A robot's forearm has a driven tube at the rear and a wrist at the front, and this part joins them in line while cables pass through its middle. Measured along the arm from the tube's end face, the wrist's face lies at 335 mm. Each neighbour has a round face at least 255 mm across, a centring recess 172 mm across and 6 mm deep, and twelve M12 threads, 23 mm deep, on a 224 mm circle, the first 15° off level. The part carries 6 kN m of bending at rest, which may double in motion, and 2.7 kN m of torque. Cables need a clear 100 mm, and a hose hanging alongside limits the outside to 290 mm across. The hall is dusty and wet; we need 300 a year.

The joint has to be stiff, centred at both ends and hollow. I use ductile iron, sand-cast on a straight core, because it is more than twice as stiff as aluminium and the bore can stay as cast.

The tube is 184 mm outside and 144 mm inside. Its section modulus is 382,000 mm³, so 12 kN m gives 31 MPa.

Each end has a flange 255 mm across and 30 mm thick, with a spigot of 171.88 mm that stands 5 mm into the 6 mm recess, so the flat faces meet first. Twelve 13.5 mm holes take the screws from behind the flanges. The flange backs are turned flat down to 202 mm across, because an M12 head on the 224 mm circle reaches in to 206 mm.

Both ends are alike, so the part can be fitted either way round. After turning and drilling it is painted, with the joint faces, the spigots and the screw heads' seats masked: paint under a head creeps, and the screw loses its pull.

The model, in build123d:

```python
"""Extender. Z runs along the arm toward the wrist and X is level; z = 0 is midway between the flange faces, so the tube's end face lies at z = -167.5."""

import math
from collections import namedtuple
from build123d import *

X, Y, Z = Vector(1, 0, 0), Vector(0, 1, 0), Vector(0, 0, 1)
ORIGIN = Vector(0, 0, 0)
STOCK = 3  # machining stock on castings
PILOT_PLAY = 0.12  # on the diameter, taken off the spigot
PITCH = {3: 0.5, 4: 0.7, 5: 0.8, 6: 1, 8: 1.25, 10: 1.5, 12: 1.75, 16: 2, 20: 2.5, 24: 3}  # ISO 261 coarse
CLEAR = {3: 3.4, 4: 4.5, 5: 5.5, 6: 6.6, 8: 9, 10: 11, 12: 13.5, 16: 17.5, 20: 22, 24: 26}  # ISO 273 medium


def sin(degrees):
    return math.sin(math.radians(degrees))


def cos(degrees):
    return math.cos(math.radians(degrees))


def tan(degrees):
    return math.tan(math.radians(degrees))


def polar(radius, angle):
    return radius * cos(angle), radius * sin(angle)


def facing(way, at=ORIGIN):
    """The plane through a point that looks along way."""
    way = Vector(way)
    return Plane(at, Y if abs(way.X) > 0.99 else X - way * way.dot(X), way)


def spots(way, at, points):
    """Points in the plane through at. They are (x, y) across Z, (x, z) across Y and (y, z) across X."""
    u, v = (Y, Z) if abs(way.X) > 0.99 else (X, Z) if abs(way.Y) > 0.99 else (X, Y)
    return [Vector(at) + u * a + v * b for a, b in points]


def ring(d, count, first=0):
    """A bolt circle."""
    return [polar(d / 2, first + 360 * k / count) for k in range(count)]


def rounded(points):
    """Each corner (x, y) or (x, y, size) as (start, end, middle of its arc or None). A size over 0 is a radius, under 0 a chamfer."""
    out = []
    for before, here, after in zip(points[-1:] + points[:-1], points, points[1:] + points[:1]):
        p, size = Vector(*here[:2]), here[2] if len(here) > 2 else 0
        a, b = (Vector(*before[:2]) - p).normalized(), (Vector(*after[:2]) - p).normalized()
        half = a.get_angle(b) / 2
        leg = size / tan(half) if size > 0 else -size
        out.append((p + a * leg, p + b * leg, p + (a + b).normalized() * (size / sin(half) - size) if size > 0 else None))
    return out


def outline(points, plane=Plane.XY):
    """A sketch face from its corners."""
    turns, edges = rounded(list(points)), []
    for (start, end, middle), following in zip(turns, turns[1:] + turns[:1]):
        if middle is not None:
            edges.append(Edge.make_three_point_arc(start, middle, end))
        elif (end - start).length > 1e-6:
            edges.append(Edge.make_line(start, end))
        if (following[0] - end).length > 1e-6:
            edges.append(Edge.make_line(end, following[0]))
    face = Face(Wire(edges))
    return plane * (face if face.normal_at().Z > 0 else -face)


def box_outline(x0, x1, y0, y1, radius=0):
    return [(x0, y0, radius), (x1, y0, radius), (x1, y1, radius), (x0, y1, radius)]


def turned(profile, way=Z, at=ORIGIN):
    """A solid of revolution from corners (radius, height along way)."""
    return facing(way, at) * Solid.revolve(outline(profile, Plane.XZ), 360, Axis.Z)


def rod(d, z0, z1, way=Z, at=ORIGIN):
    return Solid.make_cylinder(d / 2, abs(z1 - z0), facing(way, Vector(at) + way * min(z0, z1)))


def tube_profile(bore, d, z0, z1, chamfer=0):
    return [(bore / 2, z0, -chamfer), (d / 2, z0, -chamfer), (d / 2, z1, -chamfer), (bore / 2, z1, -chamfer)]


Flat = namedtuple("Flat", "name way at stock", defaults=(STOCK,))  # all that stands above this plane is faced off
Seat = namedtuple("Seat", "name way at d depth cored lead fit", defaults=(0, 1, True))  # a bore or spot face; cored: the hole that is there before
Spigot = namedtuple("Spigot", "name way at d depth outer lead", defaults=(1,))  # the metal round a pilot is cut down to its shoulder
Recess = namedtuple("Recess", "name way at width height radius depth")
Drilled = namedtuple("Drilled", "name way points d depth sink", defaults=(None,))  # sink: a counterbore (d, depth)
Tapped = namedtuple("Tapped", "name way points d depth pitch through", defaults=(None, 0))  # through: the depth that the drill goes on to


def tap_drill(cut):
    """Diameter and depth of the hole under a thread."""
    pitch = cut.pitch or PITCH[cut.d]
    return round(cut.d - pitch + 0.01, 1), cut.through or cut.depth + 3 * pitch


def cutters(cut):
    """The room that a machined feature takes out."""
    if isinstance(cut, Flat):
        return [rod(4000, 0, 60, cut.way, cut.at)]
    if isinstance(cut, Seat):
        r = cut.d / 2
        mouth = [(r, -cut.lead), (r + cut.lead, 0)] if cut.lead else [(r, 0)]
        return [turned([(0, -cut.depth), (r, -cut.depth), *mouth, (0, 0)], cut.way, cut.at)]
    if isinstance(cut, Spigot):
        r = cut.d / 2
        return [turned([(r, -cut.depth), (cut.outer / 2, -cut.depth), (cut.outer / 2, 0), (r - cut.lead, 0), (r, -cut.lead)], cut.way, cut.at)]
    if isinstance(cut, Recess):
        return [Solid.extrude(outline(box_outline(-cut.width / 2, cut.width / 2, -cut.height / 2, cut.height / 2, cut.radius), facing(cut.way, cut.at)), -cut.way * cut.depth)]
    if isinstance(cut, Tapped):
        core, deep = tap_drill(cut)
        steps = [(core / 2, -deep), (core / 2, -cut.depth)] if deep > cut.depth else []
        profile = [(0, -deep), *steps, (cut.d / 2, -cut.depth), (cut.d / 2, 0), (0, 0)]
    elif isinstance(cut, Drilled) and cut.sink:
        profile = [(0, -cut.depth), (cut.d / 2, -cut.depth), (cut.d / 2, -cut.sink[1]), (cut.sink[0] / 2, -cut.sink[1]), (cut.sink[0] / 2, 0), (0, 0)]
    else:
        profile = [(0, -cut.depth), (cut.d / 2, -cut.depth), (cut.d / 2, 0), (0, 0)]
    hole = turned(profile)
    return [facing(cut.way, point) * hole for point in cut.points]


def machine(cuts):
    """Cuts the listed features, one after the other, from the part that is being built."""
    for cut in cuts:
        add(cutters(cut), mode=Mode.SUBTRACT, clean=False)


EXTENDER_D = 184
ARM_FLANGE_D = 255
ARM_FLANGE_T = 30
ARM_PILOT = 172
TUBE_FRONT, WRIST_REAR = 590, 925  # the neighbours' faces, along the arm from the elbow's axis
ARM_FLANGE_HOLES = ring(224, 12, 15)
EXTENDER_L = WRIST_REAR - TUBE_FRONT
EXTENDER_ROOM_R, EXTENDER_SPOT_R = 72, 101


def both_ends(points):
    """A contour of the extender, and the same at its other end."""
    return points + [(p[0], -p[1], *p[2:]) for p in points[::-1]]


EXTENDER_OUTSIDE = both_ends([(0, EXTENDER_L / 2 + 5 + STOCK), (ARM_PILOT / 2 + STOCK, EXTENDER_L / 2 + 5 + STOCK), (ARM_PILOT / 2 + STOCK, EXTENDER_L / 2 + STOCK), (ARM_FLANGE_D / 2 + STOCK, EXTENDER_L / 2 + STOCK),
                              (ARM_FLANGE_D / 2 + STOCK, EXTENDER_L / 2 - ARM_FLANGE_T - 2), (EXTENDER_D / 2, EXTENDER_L / 2 - ARM_FLANGE_T - 9, 8)])
EXTENDER_PILOT_R = (ARM_PILOT - PILOT_PLAY) / 2
EXTENDER_END = [(EXTENDER_PILOT_R - 1, EXTENDER_L / 2 + 5), (EXTENDER_PILOT_R, EXTENDER_L / 2 + 4), (EXTENDER_PILOT_R, EXTENDER_L / 2), (ARM_FLANGE_D / 2 - 1, EXTENDER_L / 2), (ARM_FLANGE_D / 2, EXTENDER_L / 2 - 1), (ARM_FLANGE_D / 2, EXTENDER_L / 2 - ARM_FLANGE_T - 4)]
EXTENDER_HOLES = [Drilled("flange", way, spots(Z, way * (EXTENDER_L / 2), ARM_FLANGE_HOLES), CLEAR[12], ARM_FLANGE_T + 1) for way in (Z, -Z)]


def outside_of(contour, end=None):
    """What the lathe takes off outside a contour, and beyond the end face at end."""
    (r, z), last = contour[0], contour[-1][1]
    beyond = z + math.copysign(30, z - last)
    return turned([*contour, (170, last), *([(170, beyond), (0, beyond), (0, z)] if end else [(170, z)])])


heads = EXTENDER_L / 2 - ARM_FLANGE_T
with BuildPart() as extender:
    revolve(outline(EXTENDER_OUTSIDE, Plane.XZ), Axis.Z)
    add(rod(2 * EXTENDER_ROOM_R, -EXTENDER_L, EXTENDER_L), mode=Mode.SUBTRACT)
    for side in (1, -1):
        add(outside_of([(r, side * z) for r, z in EXTENDER_END], True), mode=Mode.SUBTRACT)
    add(turned(tube_profile(2 * EXTENDER_SPOT_R, 340, -heads, heads)), mode=Mode.SUBTRACT)
    machine(EXTENDER_HOLES)

result = extender.part
```
